Upper skin of a folding camera drone, used outdoors; 100,000 a year. In mm: x from the centre plane, y aft, z from the floor.

- Body's edge: z 35, rising to 40 at the nose (y −67.6). At the tail (y 62) the body's end wall stands up to z 45.3. Screws of 1.7 mm come up through seats at (±21, −56, 37), (±23, −37, 43), (±8.5, 54.5, 43.4).
- Front hinges at (±26.5, −25): steady their screw heads, 7.5 across, z 46.4 to 47.7. A landing puts 0.5 N m on each.
- The arms, 9.2 wide and 13.8 across at the hinge, reach z 46.4. Folded aft, their inner flanks lie at x ±23.9, but their motor pods, 19.4 across at (±31.7, 49.3), reach in to x ±22; they swing out 113°.
- Antenna, 18 square, at (0, 7), up to z 48.9.
- Hold down a lamp board (top z 44.8, y −62.2) and a heat sheet (top z 45.2, y −10.9).
- Keep a light strip's flange (front y −64.6, top z 44.9, 18 wide) from moving forward. The strip itself fills the open nose up to z 44.4.
- Folded blades lie above z 51.

This is a large visible skin with little load except at the hinges, so I mould it in ABS with 1 mm walls and paint it. The flanks have 2° of draft. The plan is 64 mm wide over the hinges and narrows to 43.4 mm behind them, which leaves 2.2 mm beside the folded arms but only 0.4 mm beside their motor pods; fold the arms on the first painted shells to see that the pods don't rub. The crown reaches z 50.4, so its inside clears the antenna by 0.5 mm and its outside stays under the blades.

Six bosses hang from the roof to the body's seats and take the screws. Round each hinge screw's head stands a ring with a 7.7 mm bore, 0.1 mm clear all round, which takes the landing's push.

The openings for the arms have edges leaning 3°, because the mould's halves shut on each other there. Small ribs reach down to within 0.1 mm of the lamp board and the heat sheet. A land at the nose overlaps the strip's flange by 0.4 mm.

CAD program (FreeCAD, mm):

```python
"""Top shell."""

import math
import FreeCAD as App
import Part
from FreeCAD import Vector

WALL, STOUT_WALL = 1.0, 1.2
DRAFT = 0.6
FLANK_DRAFT = 2
SHUT_OFF = 3  # the lean of an edge along which a mould's halves shut on each other
LARGE_PILOT = 1.35
LARGE_BOSS = 3.6
NOSE, TAIL = -67.6, 62
SHELL_ROWS = [
    (-69, 22.3, 41.2, 45.2, 0.05, 2.8, 2.8, 0.55),
    (NOSE, 23.1, 39.8, 45.5, 0.1, 2.9, 2.9, 0.55),
    (-65, 24.5, 37.6, 46.0, 0.3, 3.2, 3.1, 0.55),
    (-62, 26.0, 36.4, 46.6, 0.5, 3.6, 3.4, 0.55),
    (-55, 28.6, 36.0, 47.8, 0.8, 4.0, 3.7, 0.55),
    (-45, 30.8, 35.4, 49.0, 1.0, 4.0, 3.7, 0.55),
    (-36, 31.9, 35, 49.7, 1.0, 4.0, 3.6, 0.55),
    (-26, 32.2, 35, 50.2, 1.0, 4.0, 3.4, 0.55),
    (-19, 32.0, 35, 50.3, 1.0, 4.0, 3.2, 0.55),
    (-14, 30.6, 35, 50.4, 1.0, 3.6, 3.0, 0.55),
    (-7, 26.6, 35, 50.4, 0.9, 3.0, 3.0, 0.5),
    (-1, 23.0, 35, 50.4, 0.8, 2.6, 3.2, 0.45),
    (4, 21.9, 35, 50.4, 0.8, 2.8, 3.8, 0.4),
    (14, 21.7, 35, 50.4, 0.7, 3.4, 5.0, 0.35),
    (32, 21.7, 35, 50.4, 0.7, 4.4, 6.8, 0.3),
    (48, 21.7, 35, 50.2, 0.6, 5.4, 7.8, 0.3),
    (56, 21.7, 35, 49.6, 0.6, 5.8, 7.6, 0.3),
    (63, 21.7, 35, 47.6, 0.6, 5.8, 5.8, 0.35),  # the tail falls away
]
RIM = 35
TAIL_LIP = 45.4
NOSE_SCREWS, NOSE_SEAT = [(s * 21, -56) for s in (1, -1)], 36
HINGE_TOWERS, TOWER_SEAT = [(s * 23, -37) for s in (1, -1)], 42  # tie the shell to the body beside the front hinges
TAIL_SCREWS, TAIL_SEAT = [(s * 8.5, 54.5) for s in (1, -1)], 42.2
STRIP = [(16.9, 41.5, 4), (21.8, 38.0, 1.5), (21.8, 44.4, 2.1)]
STRIP_BACK = -64.6
STRIP_FLANGE = (9, 39, 44.9)
NOSE_BOARD = (36, 6, 0.8)
NOSE_BOARD_Y, NOSE_BOARD_Z = -62.6, 41.8
SWING = 113
FRONT_ARM = dict(hinge=(26.5, -25, 36.6), way=1)
BAR_MID, BAR_HALF = 2, 4.6
BARREL_H = 9.8
SOCKET_DEPTH = 8.2
SOCKET_FLOOR = 1.1
SHIM = (3.5, 7.5, 0.5)
SHIM_SEAT = SOCKET_DEPTH + SOCKET_FLOOR
HINGE_SCREW = dict(head=7.5, high=1.3, rim=0.8)
HEAD_SOCKET = (HINGE_SCREW["head"] + 0.2, 9.7)  # bore and outside of the rings that steady the hinge screws' heads
VIDEO_BOARD, VIDEO_AT = (32, 24, 1), (0, -45, 37.6)
CHIP = (9, 9, 0.9)
HEAT_GAP = 1.2
SPREADER_THICK = 0.5
SPREADER_WING = (18, 35.6)
SPREADER_RISE = 4
SPREADER_RESTS = 12
SPREADER_Z = VIDEO_AT[2] + VIDEO_BOARD[2] + CHIP[2] + HEAT_GAP
WING_END, WING_Z = VIDEO_AT[1] + SPREADER_WING[1], SPREADER_Z + SPREADER_RISE


def slope(degrees):
    return math.tan(math.radians(degrees))


def oblong(x0, x1, y0, y1):
    return [(x0, y0), (x1, y0), (x1, y1), (x0, y1)]


def centred(x, y, wide, long):
    return oblong(x - wide / 2, x + wide / 2, y - long / 2, y + long / 2)


def flipped(corners):
    return [(-x, y) for x, y in corners[::-1]]


def pair(corners):
    return [corners, flipped(corners)]


def outline(corners, z, inset=0):
    """The points at height z of an outline with corners (x, y), moved inward by inset."""
    points = [Vector(x, y, z) for x, y in corners]
    if sum(a.cross(b).z for a, b in zip(points, points[1:] + points[:1])) < 0:
        return outline(corners[::-1], z, inset)
    moved = []
    for k, point in enumerate(points):
        come = (point - points[k - 1]).normalize()
        go = (points[(k + 1) % len(points)] - point).normalize()
        turn = math.atan2(come.cross(go).z, come.dot(go))
        inward = Vector(0, 0, 1).cross(come + go).normalize()
        moved.append(point + inward * (inset / math.cos(turn / 2)))
    return moved


def pad(corners, start, end, draft=DRAFT, inset=0):
    """A solid on an outline, from height start to end; it narrows on the way by the draft."""
    first = outline(corners, start, inset)
    last = outline(corners, end, inset + abs(end - start) * slope(draft))
    sides = [[first[k - 1], first[k], last[k], last[k - 1]] for k in range(len(first))]
    faces = [Part.Face(Part.makePolygon(points + points[:1])) for points in [first, last, *sides]]
    return Part.Solid(Part.Shell(faces))


def boss(places, d, start, end, draft=DRAFT):
    """A round pad at each place, d across at its start."""
    high, way = abs(end - start), Vector(0, 0, math.copysign(1, end - start))
    if draft:
        return [Part.makeCone(d / 2, d / 2 - high * slope(draft), high, Vector(x, y, start), way) for x, y in places]
    return [Part.makeCylinder(d / 2, high, Vector(x, y, start), way) for x, y in places]


def row_at(rows, at):
    """The row at any place, on curves that pass through the rows and never overshoot them."""
    k = max(i for i in range(len(rows) - 1) if i == 0 or rows[i][0] <= at)
    step = rows[k + 1][0] - rows[k][0]
    t, row = (at - rows[k][0]) / step, [at]
    for c in range(1, len(rows[0])):
        rates = [(b[c] - a[c]) / (b[0] - a[0]) for a, b in zip(rows, rows[1:])]
        slopes = [rates[0], *(2 * p * q / (p + q) if p * q > 0 else 0 for p, q in zip(rates, rates[1:])), rates[-1]]
        row.append((1 + 2 * t) * (1 - t) ** 2 * rows[k][c] + t * t * (3 - 2 * t) * rows[k + 1][c] + step * t * (1 - t) * ((1 - t) * slopes[k] - t * slopes[k + 1]))
    return row


def stations(rows, step):
    places = [rows[0][0]]
    for a, b in zip(rows, rows[1:]):
        count = math.ceil((b[0] - a[0]) / step)
        places += [a[0] + (b[0] - a[0]) * (k + 1) / count for k in range(count)]
    return places


def bezier(*poles):
    curve = Part.BezierCurve()
    curve.setPoles(list(poles))
    return curve.toShape()


def arch(y, half, base, top, crown, wide, high, full, wall=0, flare=0):
    """A section across y: drafted flanks from the base, shoulders, a crowned top. With wall: the room inside, open at the base."""
    lean = slope(FLANK_DRAFT)
    if wall:
        ease = wall * 2.35 / (4 - 3 * full)
        half, base, top, wide, high = half - wall * math.hypot(1, flare) + 2 * lean, base - 2, top - wall, wide - ease, high - ease
    edge = top - crown
    knee = edge - high
    side = half - abs(knee - base) * lean
    flat = side - wide
    shoulder = [(side, knee), (side - full * high * lean, knee + full * high), (flat + full * wide, edge - full * wide * 2 * crown / flat), (flat, edge)]
    right, left = ([Vector(s * x, y, z) for x, z in [(half, base), *shoulder]] for s in (1, -1))
    return Part.Wire([Part.makeLine(right[0], right[1]), bezier(*right[1:]), bezier(right[-1], Vector(0, y, top + crown), left[-1]),
                      bezier(*left[:0:-1]), Part.makeLine(left[1], left[0]), Part.makeLine(left[0], right[0])])


def shell_sections(wall=0):
    flare = lambda y: row_at(SHELL_ROWS, y + 0.5)[1] - row_at(SHELL_ROWS, y - 0.5)[1]
    return [arch(y, *row_at(SHELL_ROWS, y)[1:], wall=wall, flare=flare(y)) for y in stations(SHELL_ROWS, 3.6)]


def on_arm(arm, corners, swing=0):
    """Corners given across and along the right arm, as they lie in the body with the arm swung out."""
    c, s = math.cos(math.radians(swing)), math.sin(math.radians(swing))
    return [(arm["hinge"][0] + v * c + u * s, arm["hinge"][1] + arm["way"] * (u * c - v * s)) for v, u in corners]


def hinge_pair(arm):
    return [(s * arm["hinge"][0], arm["hinge"][1]) for s in (1, -1)]


def arm_pockets():
    """The openings in the shell's flanks in which the front arms swing."""
    front = on_arm(FRONT_ARM, [(BAR_MID + BAR_HALF + 0.6, u) for u in (24, 0)], SWING)
    corners = [*front, (20, -28), (20, -1.5), (front[0][0], -1.5)]
    return [pad(c, RIM - 3, FRONT_ARM["hinge"][2] + BARREL_H + 0.3, SHUT_OFF, inset=-0.5) for c in pair(corners)]


def ring(place, bore, outer, low, high):
    base = Vector(*place, low)
    return Part.makeCylinder(outer / 2, high - low, base).cut(Part.makeCylinder(bore / 2, high - low, base))


shim_seat = FRONT_ARM["hinge"][2] + SHIM_SEAT
head = shim_seat + SHIM[2]

room = Part.makeLoft(shell_sections(WALL), True, False, False, 8)
room = room.cut([
    pad(oblong(-25, 25, TAIL - 1.6, 70), 52, TAIL_LIP, 1),  # tail wall
    *boss(NOSE_SCREWS, LARGE_BOSS + 0.3, 51, NOSE_SEAT + WALL),
    *boss(HINGE_TOWERS, LARGE_BOSS + 0.2, 51, TOWER_SEAT + WALL),
    *[ring(place, *HEAD_SOCKET, head, 50) for place in hinge_pair(FRONT_ARM)],
    *boss(TAIL_SCREWS, LARGE_BOSS + 0.2, 51, TAIL_SEAT + STOUT_WALL),
    *[pad(c, 48, NOSE_BOARD_Z + NOSE_BOARD[1] / 2 + 0.1) for c in pair(centred(11, NOSE_BOARD_Y + 0.4, 1.1, 3))],  # holds the nose board down
    pad(oblong(-STRIP_FLANGE[0], STRIP_FLANGE[0], NOSE - 2, STRIP_BACK - 0.1), 46, STRIP[2][1] + 0.08, 0),  # the land that the strip's flange stands behind
    *[pad(c, 51, WING_Z + SPREADER_THICK + 0.05) for c in pair(centred(SPREADER_RESTS, WING_END - 1.5, 1.1, 3))],  # holds the spreader's wing down
])

shell = Part.makeLoft(shell_sections(), True, False, False, 8)
ends = [(NOSE - 0.1, RIM - 1), (TAIL + 0.1, RIM - 1), (TAIL + 0.1, TAIL_LIP + 0.8), (TAIL, 53), (NOSE + 0.1, 53)]
side_view = Part.Face(Part.makePolygon([Vector(-40, y, z) for y, z in ends + ends[:1]]))
shell = shell.common(side_view.extrude(Vector(80, 0, 0)))
shell = shell.cut(room)
shell = shell.cut(arm_pockets())
shell = shell.cut([
    *boss(NOSE_SCREWS, LARGE_PILOT + 0.05, NOSE_SEAT, NOSE_SEAT + 9.8),
    *boss(HINGE_TOWERS, LARGE_PILOT + 0.05, TOWER_SEAT, TOWER_SEAT + 5.8),
    *boss(TAIL_SCREWS, LARGE_PILOT + 0.05, TAIL_SEAT, TAIL_SEAT + 6.3),
])
# rings that take the hinge screws' heads, and with them half of a landing's moment
shell = shell.fuse(boss(hinge_pair(FRONT_ARM), HEAD_SOCKET[1], shim_seat + 0.3, head + 0.5, 0)).removeSplitter()
shell = shell.cut(boss(hinge_pair(FRONT_ARM), HEAD_SOCKET[0], shim_seat, head + HINGE_SCREW["rim"] + 0.15, 0))
shell = shell.cut(boss(hinge_pair(FRONT_ARM), HEAD_SOCKET[0], head + HINGE_SCREW["rim"] + 0.15, head + HINGE_SCREW["high"] + 0.15, 70))
shell = shell.cut(boss(hinge_pair(FRONT_ARM), HEAD_SOCKET[0] + 0.5, shim_seat + 0.25, shim_seat + 0.55, 45))

result = shell.removeSplitter()
Part.show(result)
```
